- Carries the washing rules for drivers, on the front of a car wash's entrance pillar.
- It lies flat on a dark sign that is 550 mm wide and runs from 535 to 1,970 mm above the floor.
- Pillar and sign already share holes for 4.8 mm tapping screws, 250 mm to each side of the pillar's middle, at heights of 605 and 1,125 mm. The plate must use these four and no others.
- It may not stick out past the sign's sides.
- It must read as a light field on the dark sign, and have no sharp corners at hand height.
- Outdoors, with sun, rain and drifting shampoo.
- Yearly need: 120.

A flat, weatherproof plate on four given screws needs only an outline and holes.

I take 3 mm aluminium 5052. It doesn't rust where a screw scratches the coat, and at 535 × 560 mm it weighs about 2.4 kg. Laser cutting makes outline and holes in one go without a tool, which suits 120 a year. White powder coat gives the light field.

The width of 535 mm leaves 7.5 mm of dark sign on each side, so a slightly crooked plate still doesn't overhang. It leaves 17.5 mm from each screw to the side edge. The plate runs from 585 to 1,145 mm in height, 20 mm past the screws.

The holes are 5.5 mm for the 4.8 mm screws, which takes up small errors between plate, sign and pillar. The corners are rounded by 2 mm.

CAD program (CadQuery, mm):

```python
"""Notice plate, drawn lying down: x from the pillar's middle, y the height above the floor, z out from the sign."""

import cadquery as cq

TAPPING_CLEAR = 5.5
SIGN_T = 3
SIGN_SCREW_X = 250
NOTICE_Z, NOTICE_H, NOTICE_W = 585, 560, 535
SIGN_SCREWS = (NOTICE_Z + 20, NOTICE_Z + NOTICE_H - 20)
w = NOTICE_W
h = NOTICE_H
t = SIGN_T
r = 2
centre = (0, NOTICE_Z + NOTICE_H / 2)
points = [(s * SIGN_SCREW_X, z) for s in (-1, 1) for z in SIGN_SCREWS]

plate = (
    cq.Workplane("XY")
    .center(*centre)
    .rect(w, h)
    .extrude(t)
    .edges("|Z")
    .fillet(r)
)
holes = cq.Workplane("XY").pushPoints(points).circle(TAPPING_CLEAR / 2).extrude(t)

result = plate.cut(holes)
```
